A robot joint's motor drives a large spur wheel through this small gear. Distances run from the motor's front face.

- Wheel: 118 teeth, module 0.5, 20° pressure angle, 34 mm from the motor's axis, from 8.5 to 14.5 mm.
- Motor shaft: 5 mm h6, ending at 15 mm, with a flat 0.6 mm deep over its last 2.5 mm.
- Room along the shaft: 7.5 to 16 mm.
- The gear is fitted to the motor first, and both then pass through a 10.5 mm hole.
- Torque: 0.32 N m continuous and 0.55 N m at peak, in both directions, at up to 4,400 rpm. A brake on the same shaft holds the arm through this gear, so it must never slip.
- It runs in grease.

Eighty are needed a year.

A centre distance of 34 mm needs 136 teeth in all at module 0.5, so this gear has 18. That is just enough to avoid undercut. Its 10 mm tip diameter passes the 10.5 mm hole.

The gear is 7 mm wide, 0.5 mm more than the wheel on each side, so axial tolerance costs no tooth contact. At peak the tooth force is 0.55 / 0.0045 = 122 N, and root stress is 122 / (6 × 0.5 × 0.31) = about 131 MPa. I choose 16MnCr5, hobbed and case-hardened, for wear over many reversals.

Only 1.3 mm of metal lies between bore and tooth root, too little for a set screw or a key. The bore is therefore in two lengths. The first 4.5 mm is ground to 5.03 mm, which centres the gear and leaves a film for retaining compound. The last 2.5 mm is broached to a D that fits the shaft's flat, so the arm doesn't hang on the bond alone.

The model, in CadQuery:

```python
"""Pinion A. It slips onto a plain h6 shaft up to the end of the flat, and is bonded: the ground seat centres it, and the flat carries the torque of motor and brake.
z = 0 is the gear's end toward the motor, 8 mm from the motor's front face."""

import math
import cadquery as cq

BOND_GAP = 0.03  # between the diameters of bore and shaft where retaining compound holds them
FLAT = 0.6  # depth of a driving flat
HOLE_LEAD = 0.3
BACKLASH = 0.05  # off each tooth
KEY_LENGTH, KEY_PLAY = 2.5, 0.1  # the end of a pinion's bore that takes the flat on the motor's shaft

gear_module, pinion_teeth, gear_width = 0.5, 18, 6
motor_shaft = 5
pinion_width = gear_width + 1


def polar(radius, angle):
    return (radius * math.cos(math.radians(angle)), radius * math.sin(math.radians(angle)))


def teeth(module, count):
    """The outline of an involute spur gear of 20 degrees, with a tooth on +x."""
    pitch, alpha = module * count / 2, math.radians(20)
    base, tip, root = pitch * math.cos(alpha), pitch + module, pitch - 1.25 * module

    def involute(r):
        return math.tan(math.acos(base / r)) - math.acos(base / r)

    def half(r):
        return math.degrees((math.pi * module / 2 - BACKLASH) / (2 * pitch) + involute(pitch) - involute(max(r, base)))

    def flank(side, r, k):
        return polar(r, 360 * k / count + side * half(r))

    middle = (base + tip) / 2
    outline = cq.Workplane("XY").moveTo(*flank(-1, root, 0))
    for k in range(count):
        if k > 0:
            outline = outline.lineTo(*flank(-1, root, k))
        outline = (
            outline.lineTo(*flank(-1, base, k))
            .threePointArc(flank(-1, middle, k), flank(-1, tip, k))
            .lineTo(*flank(1, tip, k))
            .threePointArc(flank(1, middle, k), flank(1, base, k))
            .lineTo(*flank(1, root, k))
        )
    return outline.close()


seat = pinion_width - KEY_LENGTH
bore_radius = (motor_shaft + BOND_GAP) / 2
bore = (
    cq.Workplane("XZ")
    .polyline([(0, 0), (bore_radius + HOLE_LEAD, 0), (bore_radius, HOLE_LEAD), (bore_radius, seat), (0, seat)])
    .close()
    .revolve(360, (0, 0, 0), (0, 1, 0))
)

# The D that the flat on the motor's shaft drives.
key_radius = (motor_shaft + KEY_PLAY) / 2
flat_x = key_radius - FLAT
flat_y = math.sqrt(key_radius**2 - flat_x**2)
key = (
    cq.Workplane("XY", origin=(0, 0, seat))
    .moveTo(flat_x, -flat_y)
    .threePointArc((-key_radius, 0), (flat_x, flat_y))
    .close()
    .extrude(KEY_LENGTH)
)

result = teeth(gear_module, pinion_teeth).extrude(pinion_width).cut(bore).cut(key)
```
